Some buyers of an air slide table will want a second shock absorber, for a faster loaded return. This bracket on the body's rear face gives it a place, and every table has one: 3,000 a year.

Measure x from the centre plane, y back from the body's rear face and z from the table top down to the base at z = 30.

- Body: four M4 threads, 6.6 mm deep, at x = 0 and 20, z = 17.5 and 25.
- Optional absorber: M8x1, axis along y at x = 0, z = 6.5, reaching forward to the table's middle rib.
- The retracted table stops 1 mm short of y = 0.
- Switch cables leave the body at x = −22, z = 19 and 25, and must stay accessible.
- With the absorber fitted, each return pushes backward with 152 N.
- Nothing may pass the table-top or base planes.

The absorber is on the centre line and above the screws, while the cables need the −x side free. An L fits both: a foot from x = −6 to 25 over the four screws, and a 15.5 mm wide head around the absorber hole.

It is milled from 6061-T6 flat bar in two set-ups and anodised. The outline is a plain profile, with a 5 mm radius at the inner corner.

The 10.5 mm thickness gives the M8x1 thread ten turns. At the upper screws the bending is 152 N × 11 mm = 1.7 N·m. The 16 mm of full-thickness width left there sees only 6 MPa. The thread needs the thickness; the strength doesn't.

Each pair of screws shares one long recess, 4 mm deep, because separate counterbores at 7.5 mm pitch would touch. M4 x 12 screws then enter the body by 5.5 mm, within its 6.6 mm threads, and their heads lie flush with the surface.

The part in CadQuery (millimetres):

```python
"""Rear bracket. Its front face lies at y = 0. The M8x1 hole takes a second absorber, which isn't fitted."""

import cadquery as cq

WIDTH = 50
EDGE = 0.3  # broken edges and lead-ins
CLEARANCE = {2: 2.4, 4: 4.5}
M4_COUNTERBORE = 7.5
BRACKET_TOP, BRACKET_BOTTOM, BRACKET_HEAD_CORNER, BRACKET_CORNER = 0.5, 29.5, 1.5, 0.8
BRACKET_SCREW_ZS = (17.5, 25)
RECESS_LEN = BRACKET_SCREW_ZS[1] - BRACKET_SCREW_ZS[0] + M4_COUNTERBORE
ABSORBER_Z = 6.5
REAR_T, REAR_X, REAR_HEAD_W, REAR_STEP_Z, REAR_ROOT_R = 10.5, -6, 15.5, 12.5, 5
REAR_HOLE_EDGE, REAR_RECESS_EDGE = 0.5, 0.2
REAR_SCREW_XS = (0, 20)
REAR_SCREW_SINK = 4
ABSORBER_D = 8


def rear_bracket_blank():
    """An L in x and z whose head stands behind the table's rib."""
    head = REAR_X + REAR_HEAD_W
    points = [(REAR_X, BRACKET_TOP), (head, BRACKET_TOP), (head, REAR_STEP_Z), (WIDTH / 2, REAR_STEP_Z), (WIDTH / 2, BRACKET_BOTTOM), (REAR_X, BRACKET_BOTTOM)]
    root = cq.selectors.NearestToPointSelector((head, REAR_T / 2, REAR_STEP_Z))
    return (
        cq.Workplane("XZ")
        .polyline(points)
        .close()
        .extrude(-REAR_T)
        .edges("|Y").edges("<Z").chamfer(BRACKET_HEAD_CORNER)
        .edges("|Y").edges(root).fillet(REAR_ROOT_R)
        .edges("|Y").edges(">X or >Z").chamfer(BRACKET_CORNER)
        .faces("|Y").edges().chamfer(EDGE)
    )


# The rear face, with local x along z and local y along x
rear = cq.Workplane("ZX", origin=(0, REAR_T, 0))
recess_mouths = cq.selectors.BoxSelector(
    (REAR_SCREW_XS[0] - M4_COUNTERBORE / 2 - 0.1, REAR_T - 1, BRACKET_SCREW_ZS[0] - M4_COUNTERBORE / 2),
    (REAR_SCREW_XS[1] + M4_COUNTERBORE / 2 + 0.1, REAR_T + 1, BRACKET_SCREW_ZS[1] + M4_COUNTERBORE / 2),
)

bracket = (
    rear_bracket_blank()
    # one long counterbore for each pair of bracket screws
    .copyWorkplane(rear)
    .pushPoints([(sum(BRACKET_SCREW_ZS) / 2, x) for x in REAR_SCREW_XS])
    .slot2D(RECESS_LEN, M4_COUNTERBORE)
    .cutBlind(-REAR_SCREW_SINK)
    .faces(">Y").edges(recess_mouths).chamfer(REAR_RECESS_EDGE)
    .copyWorkplane(rear)
    .pushPoints([(z, x) for x in REAR_SCREW_XS for z in BRACKET_SCREW_ZS])
    .hole(CLEARANCE[4])
    # absorber thread, at its major diameter
    .copyWorkplane(rear)
    .pushPoints([(ABSORBER_Z, 0)])
    .cskHole(ABSORBER_D, ABSORBER_D + 2 * REAR_HOLE_EDGE, 90)
)

result = bracket
```
